The cover closes a micro servo's greased gear room, mounts it on its tray and guides the output. Heights run from the tray's face, x from the case's centre: two 2 mm tray screws sit at x ±13.9; four 1 mm case screws rise to 4.9 mm at x ±10.2, y ±4.8; rims on the middle case, 0.6 high, 20.7 × 10.3 mm outside and cut back to 1.25 mm from each case screw's axis, centre the cover; at x −5.4 turn a 10.3 mm gear (1.4 to 2.5) and the 9.45 mm output wheel (5.2 to 8.8), whose 4.8 mm neck reaches 11.0 and whose 36° wide lug, 0.9 high and from 3.25 mm off the axis out to the wheel's tip, points to −x at neutral and must stop 94° either way; at x 0.6 a 1 mm pin ends at 10.2, around it 9.8 and 9.4 mm gears to 5.0 and a 4.2 mm pinion to 8.8. At stall the neck bears 73 N, the pin 26 N and the lug 39 N; the horn starts at 11.6 mm, the body may be 36 × 13.5 mm, and 500,000 are needed yearly.

Two bearings and two stops have to sit in a shell barely wider than the gears. PA6 fills such thin sections well, and moulding puts every bore in one core.

An 11.4 mm tower covers the output wheel with a wall of about 0.6 mm, and a 5.7 mm tower covers the pin. The room is hollowed further into the 0.9 mm side walls where the 10.3 mm gear turns.

The neck runs in a 4.86 mm bore. The boss around it ends 0.1 mm above the wheel and takes a pull on the horn. The pin's socket is tied to that boss by a 2.8 mm web. It bears on 1.1 mm of pin, so 26 N gives 24 MPa.

Two ribs, each 12° wide, stop the lug. The case screws form their thread in 0.8 mm pilot holes. The room's mouth, 20.8 × 10.4 mm, fits over the middle case's rims with 0.05 mm of play a side. The tabs are 2 mm thick and span 32 mm, and their undersides are the parting face.

The part in FreeCAD (millimetres):

```python
"""Top cover. Here z runs up from the servo's base; the tray's face is at z = 16."""

import math
import FreeCAD as App
import Part
from FreeCAD import Vector

CASE_W = 12.2
EDGE_R = 0.4
WALL = 0.9  # the case is black nylon, since its towers and screw corners are too thin for ABS to fill
DRAFT = 0.5
HIGH_SEAM = 16.0
SHOULDER = 22.7
SHOULDER_R = 1.0
HOOD_L = 22.6
TOWER_TOP = 26.8
TOWER_D = 11.4
SMALL_TOWER_D = 5.7
TOWER_BORE = 10.15
SMALL_TOWER_BORE = 4.5
INSIDE_R = 0.25
TAB_SPAN = 32.0
TAB_T = 2.0
TAB_PITCH = 27.8  # the 9 g class's tray: two 2 mm screws beside a 23.5 x 12.5 opening
TAB_HOLE, TAB_SLOT = 2.0, 1.1
DECK_TOP = HIGH_SEAM
LEAD_IN, SMALL_LEAD_IN = 0.3, 0.15
SCREW_L = 20.0
SCREW_X, SCREW_Y = 10.2, 4.8
SCREW_SEAT = 0.9  # the heads lie just inside the base
SCREW_PILOT = 0.8
TIP_ROOM = 0.6
PILLAR_R = 1.2
CORNERS = [(sx * SCREW_X, sy * SCREW_Y) for sx in (-1, 1) for sy in (-1, 1)]
STAGES = [(9, 53, 0.18), (10, 50, 0.2), (10, 31, 0.3), (7, 20, 0.45)]
TIPS = [(2.09, 9.82), (2.52, 10.26), (3.68, 9.44), (4.2, 9.45)]  # outside diameters of pinion and wheel
CENTRES = [5.6, 6.0, 6.0, 6.0]
FACES = [0.8, 1.1, 2.1, 3.6]  # width of each stage's wheel
GAPS = [0.3, 0.3, 0.4, 0.2]  # under each wheel: more than the end play and the tilt of both neighbours
WHEEL_R = [wheel / 2 for _, wheel in TIPS]
OUTPUT_X = -5.4
PIN_X = OUTPUT_X + CENTRES[3]
END_PLAY, THRUST_PLAY = 0.05, 0.1  # at the idling gears' faces; over the output gear, and between its hub and gear 2
TIP_GAP, ROOF_GAP = 0.15, 0.2  # from the wheels' tips and faces to the case
GEAR_1_Z = DECK_TOP + GAPS[0]
GEAR_2_Z = GEAR_1_Z + FACES[0] + GAPS[1]
GEAR_3_Z = GEAR_2_Z + FACES[1] + GAPS[2]
OUTPUT_Z = GEAR_3_Z + FACES[2] + GAPS[3]
OUTPUT_FACE = OUTPUT_Z + FACES[3]
SOCKET_Z, SOCKET_D, SOCKET_TIE_W = OUTPUT_FACE + END_PLAY, 2.2, 2.8  # gear 3 ends under the pin's socket
PIN_D = 1.0
PIN_L = 11.8
PIN_Z = 14.4
PIN_PLAY, PIN_ROOM = 0.01, 0.1  # round and over the pin in its socket
SPLINE_D = 4.8
NECK_PLAY, BEARING_BOSS_D = 0.06, 6.2
TRAVEL, OVERRUN = 90, 4  # degrees each way, and further to the stops
LUG_ARC = 2 * 360 / STAGES[3][1]
LUG_H = 0.9
STOP_ARC = 12
Z_AXIS = Vector(0, 0, 1)


def lean(height):
    """What the draft takes off a side over that height."""
    return height * math.tan(math.radians(DRAFT))


def drafted_box(length, width, z, height):
    """A box centred on the z axis whose sides lean inward from its base at z."""
    x, y, d = length / 2, width / 2, lean(height)
    wedge = Part.makeWedge(-x, 0, -y, -y + d, -x + d, x, height, y, y - d, x - d)
    return wedge.rotated(Vector(0, 0, 0), Vector(1, 0, 0), 90).translated(Vector(0, 0, z))


def tab_outline(z, inset):
    """The rounded outline of the mounting tabs at the height z."""
    x, y = TAB_SPAN / 2 - EDGE_R, CASE_W / 2 - EDGE_R
    arcs = [
        Part.makeCircle(EDGE_R - inset, Vector(sx * x, sy * y, z), Z_AXIS, start, start + 90)
        for sx, sy, start in ((1, 1, 0), (-1, 1, 90), (-1, -1, 180), (1, -1, 270))
    ]
    edges = []
    for i, arc in enumerate(arcs):
        edges += [Part.makeLine(arcs[i - 1].Vertexes[-1].Point, arc.Vertexes[0].Point), arc]
    return Part.Wire(edges)


def room(length, seam, end):
    """The inside of a case part of that length, between the four screw pillars, from the seam up to
    the height end, with draft and a rounded floor."""
    height = end - seam
    hollow = drafted_box(length - 2 * WALL, CASE_W - 2 * WALL, seam, height)
    for x, y in CORNERS:
        pillar = Part.makeCone(PILLAR_R, PILLAR_R + lean(height), height, Vector(x, y, seam))
        # the cone's seam line faces outward, clear of the room
        hollow = hollow.cut(pillar.rotated(Vector(x, y, 0), Z_AXIS, 180 if x < 0 else 0))
    return hollow.makeFillet(INSIDE_R, [e for e in hollow.Edges if e.CenterOfMass.z > end - 0.01])


def sector(inner, outer, start, arc, height):
    ring = Part.makeCylinder(outer, height, Vector(0, 0, 0), Z_AXIS, arc)
    ring = ring.cut(Part.makeCylinder(inner, height))
    return ring.rotated(Vector(0, 0, 0), Z_AXIS, start)


def lead_in(position, diameter, size):
    """The chamfer at the mouth of a hole that runs up from that position."""
    return Part.makeCone(diameter / 2 + size, diameter / 2, size, position)


roof, tower_roof, thrust = SHOULDER - WALL, TOWER_TOP - WALL, OUTPUT_FACE + THRUST_PLAY

# hood over the gears
cover = drafted_box(HOOD_L, CASE_W, HIGH_SEAM, SHOULDER - HIGH_SEAM)
top_edges = [e for e in cover.Edges if e.CenterOfMass.z > SHOULDER - 0.01]
cover = cover.makeFillet(SHOULDER_R, [max(top_edges, key=lambda e: e.CenterOfMass.x)])
cover = cover.makeFillet(EDGE_R, [
    e for e in cover.Edges
    if e.CenterOfMass.z > HIGH_SEAM + 1 and (abs(e.CenterOfMass.y) > 1 or e.CenterOfMass.x < 0)
])

# mounting tabs
tabs = Part.makeLoft([tab_outline(HIGH_SEAM, 0), tab_outline(HIGH_SEAM + TAB_T, lean(TAB_T))], True, True)
cover = cover.fuse(tabs).removeSplitter()
hole = Part.makeCylinder(TAB_HOLE / 2, TAB_T, Vector(TAB_PITCH / 2, 0, HIGH_SEAM))
slot = Part.makeBox(TAB_SPAN - TAB_PITCH, TAB_SLOT, TAB_T, Vector(TAB_PITCH / 2, -TAB_SLOT / 2, HIGH_SEAM))
for angle in (0, 180):
    for tool in (hole, slot):
        cover = cover.cut(tool.rotated(Vector(0, 0, 0), Z_AXIS, angle))

# towers over the output gear and the pin, their seam lines turned toward each other
for x, diameter, turn in ((OUTPUT_X, TOWER_D, 0), (PIN_X, SMALL_TOWER_D, 180)):
    height = TOWER_TOP - roof
    tower = Part.makeCone(diameter / 2, diameter / 2 - lean(height), height, Vector(x, 0, roof))
    tower = tower.makeFillet(EDGE_R, [e for e in tower.Edges if e.CenterOfMass.z > TOWER_TOP - 0.01])
    cover = cover.fuse(tower.rotated(Vector(x, 0, 0), Z_AXIS, turn))
cover = cover.removeSplitter()

# gear room
cover = cover.cut(room(HOOD_L, HIGH_SEAM, roof))

# bores of the towers, and room for gear 2 in the walls
for x, radius, top, turn in (
    (OUTPUT_X, TOWER_BORE / 2, tower_roof, 0),
    (PIN_X, SMALL_TOWER_BORE / 2, tower_roof, 180),
    (OUTPUT_X, WHEEL_R[1] + TIP_GAP, GEAR_3_Z + ROOF_GAP, 0),
):
    bore = Part.makeCone(radius + lean(roof - HIGH_SEAM), radius - lean(top - roof), top - HIGH_SEAM, Vector(x, 0, HIGH_SEAM))
    cover = cover.cut(bore.rotated(Vector(x, 0, 0), Z_AXIS, turn))
cover = cover.removeSplitter()

# plain bearing of the output, whose lower end takes the thrust
position = Vector(OUTPUT_X, 0, thrust)
cover = cover.fuse(Part.makeCylinder(BEARING_BOSS_D / 2, tower_roof - thrust, position)).removeSplitter()
cover = cover.cut(Part.makeCylinder((SPLINE_D + NECK_PLAY) / 2, TOWER_TOP - thrust, position))
cover = cover.cut(lead_in(position, SPLINE_D + NECK_PLAY, LEAD_IN))

# two stops for the output gear's lug
stop = 180 - TRAVEL - OVERRUN - LUG_ARC / 2
for start in (stop - STOP_ARC, -stop):
    lug_stop = sector((SPLINE_D + BEARING_BOSS_D) / 4, (TOWER_BORE + TOWER_D) / 4, start, STOP_ARC, LUG_H)
    cover = cover.fuse(lug_stop.translated(Vector(OUTPUT_X, 0, tower_roof - LUG_H)))
cover = cover.removeSplitter()

# socket for the pin's upper end, tied to the output's bearing
socket_h = tower_roof - OUTPUT_FACE - ROOF_GAP
tie_l = CENTRES[3] - SPLINE_D / 2 - LEAD_IN
cover = cover.fuse(Part.makeCylinder((SMALL_TOWER_BORE + SMALL_TOWER_D) / 4, socket_h, Vector(PIN_X, 0, tower_roof - socket_h)))
cover = cover.removeSplitter()
cover = cover.fuse(Part.makeBox(tie_l, SOCKET_TIE_W, socket_h, Vector(PIN_X - tie_l, -SOCKET_TIE_W / 2, tower_roof - socket_h)))
cover = cover.removeSplitter()
position = Vector(PIN_X, 0, SOCKET_Z)
cover = cover.fuse(Part.makeCylinder(SOCKET_D / 2, tower_roof - SOCKET_Z, position)).removeSplitter()
cover = cover.cut(Part.makeCylinder((PIN_D + PIN_PLAY) / 2, PIN_Z + PIN_L + PIN_ROOM - SOCKET_Z, position))
cover = cover.cut(lead_in(position, PIN_D + PIN_PLAY, SMALL_LEAD_IN))

# pilot holes of the case screws
for x, y in CORNERS:
    position = Vector(x, y, HIGH_SEAM)
    cover = cover.cut(Part.makeCylinder(SCREW_PILOT / 2, SCREW_SEAT + SCREW_L + TIP_ROOM - HIGH_SEAM, position))
    cover = cover.cut(lead_in(position, SCREW_PILOT, SMALL_LEAD_IN))

result = cover.removeSplitter()
Part.show(result)
```
